This hollow housing links two turning joints of a painting robot's wrist. Their axes cross at 70 degrees; distances are from the crossing.

First axis, toward the arm:
- bearing of 130 mm bore, inner ring at 53 to 61 mm; a seal track of the same bore at 43 to 53
- a ring gear, centred by a 109 mm pilot 3.5 long, eight M4 screws on 120

Second axis, toward the gun:
- bearing 116 mm outside, at 50 to 58 mm; its retainer has eight M3 screws on 122
- a hose liner with a 100 mm pilot, seated at 8 mm, two M4 screws on 90, 30 degrees either side of the point opposite the gears' mesh

Inside, a bevel gear 106 mm across turns on each axis, from 28 mm outward. The room is packed with grease that must be renewable. Peak torque is 85 N m about either axis. A gauge with two 4 mm pins, one in the part on each side of a joint, sets that joint's zero. Paint and solvent outside. 300 a year.

Strength is no issue: 85 N m on the thinnest ring, 130 mm outside and 116 inside, gives under 1 MPa. Bearing seats and gear room set every size.

The first end is a journal 130 mm outside and 109 inside, with a shoulder at 43 mm for bearing and seal track. The second end takes its bearing in a 116 mm seat 8 deep. Behind the ends, bores of 109 and 111 mm give the 106 mm gears their room. The 100 mm bore then runs on to the liner's seat. The 109 mm bore runs on to 26 mm from the crossing, where its end clears the gear by 2 mm. If it ended at 30 mm, the cast wall there would stand only about 0.5 mm off the gear's teeth, and a sand core can shift by more than that.

Between the ends the body is a smooth bend, from 150 to 130 mm across, with a bead at each end. Such a bent hollow is hard to machine from solid but simple to cast on a bent core, so it is sand-cast in A356. The foot is turned, and the oblique face is milled on an angle plate.

A plugged filler on a boss and a smaller port let new grease push out the old. Both ends also have small reamed holes.

CAD program (CadQuery, mm):

```python
"""Wrist knee. The axes cross at the origin; the arm lies toward -z, and the second axis leans from +z toward +x."""

import math
import cadquery as cq

DRAFT = 1.5
LEAN = math.tan(math.radians(DRAFT))
EDGE = 0.5  # lead-in chamfer
POINT = 0.3  # length of a 118 degree drill point, in diameters
SLIP = 0.06  # a spigot is so much under its bore
NIP = 0.1  # a retainer stands so far off its housing, and so clamps the bearing
PITCH = {3: 0.5, 4: 0.7, 5: 0.8, 6: 1, 8: 1.25, 10: 1.5, 12: 1.75, 16: 2, 20: 2.5}
ZERO_D, ZERO_DEPTH = 4, 6  # reamed holes on both sides of each joint take the two pins of its zeroing gauge
BEND = 70
LINER_SEAT = 8
LINER_PILOT, LINER_PCD, LINER_SPREAD = 100, 90, 30
KNEE_BEAD = 6
KNEE_START, KNEE_END, KNEE_D, KNEE_TIP_D, KNEE_BORE, KNEE_CORE = 43, 58, 150, 130, 109, 100
RACE = 8
ROLL_BEARING = 130
BEND_BEARING = 100
ROLL_JOURNAL = ROLL_BEARING - SLIP / 2
ROLL_SEAT = -61
ROLL_HUB_PCD = 120
BEND_RING_PCD = 122


def pos(x, y, z):
    return cq.Location((x, y, z))


def turn(axis, angle):
    return cq.Location((0, 0, 0), axis, angle)


FLIP = turn((1, 0, 0), 180)
OBLIQUE = turn((0, 1, 0), BEND)


def polar(r, angle):
    return r * math.cos(math.radians(angle)), r * math.sin(math.radians(angle))


def circle_of(pcd, count, start=0):
    return [polar(pcd / 2, start + 360 * k / count) for k in range(count)]


def at(points, z=0, frame=pos(0, 0, 0), under=False):
    """A place at each point of a face; under turns it to a face that looks down."""
    places = [frame * pos(x, y, z) for x, y in points]
    return [place * FLIP for place in places] if under else places


def turned(*points):
    """A turned piece whose half section runs through (diameter, z)."""
    outline = [(d / 2, z) for d, z in points]
    return cq.Workplane("XZ").polyline(outline).close().revolve(360, (0, 0, 0), (0, 1, 0)).val()


def tapped(part, places, d, depth):
    """Blind threads, drilled three pitches deeper."""
    core, floor = round(d - PITCH[d], 1), depth + 3 * PITCH[d]
    hole = turned((0, 0), (d, 0), (d, -depth), (core, -depth), (core, -floor), (0, -floor - POINT * core))
    for place in places:
        part = part.cut(hole.moved(place))
    return part


def drilled(part, places, d, depth):
    for place in places:
        part = part.cut(cq.Workplane(cq.Plane(place)).circle(d / 2).extrude(-depth))
    return part


def seat(part, places, d, depth):
    """A bore with a lead-in."""
    part = drilled(part, places, d, depth)
    lead_in = cq.Solid.makeCone(d / 2 - EDGE, d / 2 + EDGE, 2 * EDGE, cq.Vector(0, 0, -2 * EDGE))
    for place in places:
        part = part.cut(lead_in.moved(place))
    return part


def boss(place, d, height):
    """A drafted boss under a place."""
    return cq.Solid.makeCone(d / 2 + 2 * LEAN * height, d / 2, height, cq.Vector(0, 0, -height)).moved(place)


def radial(r, angle, z):
    """A place on a round side; its z points outward."""
    return turn((0, 0, 1), angle) * pos(r, 0, z) * turn((0, 1, 0), 90)


KNEE_ZERO = [radial(KNEE_D / 2 - 1, 270, -30), OBLIQUE * radial(KNEE_TIP_D / 2 + 1, 270, KNEE_END - 14)]
PORT_D = 8
PORT_THREAD = 11
PORT_DEPTH = 26
KNEE_PORTS = [OBLIQUE * radial(KNEE_TIP_D / 2 + 2.5, 90, 20)]


def grease_ports(part, places):
    part = drilled(part, places, PORT_D, PORT_THREAD)
    return drilled(part, places, PORT_D - 1, PORT_DEPTH)


BEND_RING_SCREWS = circle_of(BEND_RING_PCD, 8, 15)
KNEE_PLUG = pos(-4, -69, 0) * turn((1, 0, 0), 90)
LINER_SCREWS = [polar(LINER_PCD / 2, 180 + side * LINER_SPREAD) for side in (-1, 1)]


def knee_fan(first, last):
    """Circles that fan out from the first roll's face to the oblique face."""
    cos, sin = polar(1, BEND)
    pivot = (KNEE_END + KNEE_START * cos) / sin
    tip = (KNEE_START + KNEE_END * cos) / sin
    circles = []
    for t in (0, 0.25, 0.5, 0.75, 1):
        place = (
            pos(pivot, 0, -KNEE_START)
            * turn((0, 1, 0), BEND * t)
            * pos(-pivot - t * (tip - pivot) + 8 * t * (1 - t), 0, 0)
        )
        r = (first + t * (last - first)) / 2 - 8 * t * (1 - t)
        circles.append(cq.Wire.makeCircle(r, cq.Vector(0, 0, 0), cq.Vector(0, 0, 1)).moved(place))
    return cq.Solid.makeLoft(circles)


def knee_skin():
    # the fillet runs round the foot of the plug's boss
    skin = (
        cq.Workplane(obj=knee_fan(KNEE_D, KNEE_TIP_D))
        .union(boss(KNEE_PLUG, 18, 10))
        .edges(cq.selectors.BoxSelector((-16, -68.95, -12), (8, -50, 12), boundingbox=True))
        .fillet(2)
    )
    ends = (pos(0, 0, -KNEE_START), OBLIQUE * pos(0, 0, KNEE_END) * FLIP)
    for end, d in zip(ends, (KNEE_D, KNEE_TIP_D)):
        bead = turned((0, 0), (d + 3, 0), (d + 3, KNEE_BEAD - 2), (d - 8, KNEE_BEAD), (0, KNEE_BEAD))
        skin = skin.union(bead.moved(end * turn((0, 0, 1), 90)))
    for end in ends:
        skin = skin.intersect(cq.Workplane(cq.Plane(end)).rect(400, 400).extrude(200))
    return skin


foot = ROLL_SEAT + NIP
face = OBLIQUE * pos(0, 0, KNEE_END)
journal = (
    cq.Workplane("XY", origin=(0, 0, foot))
    .circle(ROLL_JOURNAL / 2)
    .circle(KNEE_BORE / 2)
    .extrude(-KNEE_START + 1 - foot)
    .faces("<Z")
    .edges()
    .chamfer(EDGE)
)
knee = knee_skin().union(journal).cut(knee_fan(KNEE_CORE, KNEE_CORE))
knee = drilled(knee, [pos(0, 0, foot) * FLIP], KNEE_BORE, -foot - 26)  # past the gear's toe, so that no cast wall stands beside its teeth
knee = drilled(knee, [face], KNEE_BORE + 2, KNEE_END - 30)
knee = seat(knee, [face], BEND_BEARING + 2 * RACE, RACE)
knee = drilled(knee, [face], LINER_PILOT, KNEE_END - LINER_SEAT)
knee = tapped(knee, at(LINER_SCREWS, LINER_SEAT, OBLIQUE), 4, 8)
knee = tapped(knee, at(circle_of(ROLL_HUB_PCD, 8, 22.5), foot, under=True), 4, 9)
knee = tapped(knee, at(BEND_RING_SCREWS, KNEE_END, OBLIQUE), 3, 7)
knee = drilled(knee, [KNEE_PLUG], 10, 32)
knee = grease_ports(knee, KNEE_PORTS)
knee = drilled(knee, KNEE_ZERO, ZERO_D, ZERO_DEPTH)

result = knee
```
